A chain tows each conveyor carriage by an upright steel tab, and this part links that tab to the carriage. It stands on the carriage's level floor, round a fixed upright pin of 10 mm diameter. A ceiling lies 76 mm above the floor.

The tab is 50 mm wide and reaches 71 mm above the floor. Its two M6 bolts sit 61 mm up and 25 mm apart, central to the pin. The pin's axis is 10 mm from the tab's face, and must be free to come to 7.5 mm as the chain shifts on the bends. The part also swivels 1.5° each way. On the far side, the carriage's wall stands 11 mm from the pin's axis. The pull, along the tab's face, reaches 550 N in a jam. It runs unlubricated, and 64 are made a year.

Acetal slides dry on a steel pin, so the block is its own bearing. It is sawn from bar and milled, which suits 64 a year.

It is 71 mm high, level with the tab's top and 5 mm below the ceiling. Over that length the pull presses the pin with only 550 / (10 x 71) = 0.8 MPa.

The hole is a slot, 10.6 mm wide and 2.5 mm longer than that, pointing at the tab. It allows the shift but keeps the play along the pull to 0.6 mm. The block is 17.5 mm deep, which leaves 2.2 mm of wall on the tab's side and as much behind. These walls are thin, but the pull goes into the slot's thick flanks. The rear corners are chamfered 3 mm, for the wall is only 3.5 mm away. With the chain fully shifted 1 mm is left, and a swivel of 1.5° at that moment takes 22 x sin 1.5° = 0.58 mm at the corners, which leaves 0.4 mm there. A block 18 mm deep would have only 0.5 mm to give, and could just touch.

Threads cut in acetal strip easily, so two holes take brass M6 inserts. They are 8 mm wide, for the common M6 press-in insert; 7 mm would be about 1 mm too tight and could split the block. If the insert maker gives another figure, that one holds. 3.2 mm of acetal parts the holes from the slot.

The part in CadQuery (millimetres):

```python
"""Tow block. It stands on the base plate and swivels on the tow pin; the chain's wing is bolted to its face y = 0."""

import math
import cadquery as cq

PITCH = 88.9
NOTCHES = 21
PITCH_R = PITCH / 2 / math.sin(math.pi / NOTCHES)
LINK_DEPTH = 18
WING_W, WING_TOP, WING_BOLT_X, WING_BOLT_Z = 50, -10, 12.5, -20
RAIL_R = 400
BACK_H = 81
GUIDE_X = 70
TOW_Y = -79
BLOCK_D, BLOCK_BORE, BLOCK_FLOAT, BLOCK_EDGE = 17.5, 10.6, 2.5, 3  # the slot lets the chain ride outward on a wheel
BLOCK_INSERT_D = 8  # the hole for a common brass M6 press-in insert
WING_Y = LINK_DEPTH / 2 + 1  # from the chain's pitch line
TOW_REACH = round(RAIL_R * math.cos(GUIDE_X / RAIL_R) + TOW_Y - PITCH_R * math.cos(math.pi / NOTCHES), 1)  # link to tow pin, as on a bend


def both(x, y):
    return [(-x, y), (x, y)]


BLOCK_H = BACK_H + WING_TOP
BLOCK_SLOT_Y, BLOCK_BOLT_Z = TOW_REACH - WING_Y - BLOCK_FLOAT / 2, BACK_H + WING_BOLT_Z

result = (
    cq.Workplane("XY")
    .box(WING_W, BLOCK_D, BLOCK_H, centered=(True, False, False))
    .edges("|Z and >Y")
    .chamfer(BLOCK_EDGE)
    .pushPoints([(0, BLOCK_SLOT_Y)])
    .slot2D(BLOCK_FLOAT + BLOCK_BORE, BLOCK_BORE, 90)
    .cutThruAll()
    .copyWorkplane(cq.Workplane("XZ"))
    .pushPoints(both(WING_BOLT_X, BLOCK_BOLT_Z))
    .hole(BLOCK_INSERT_D)
)
```
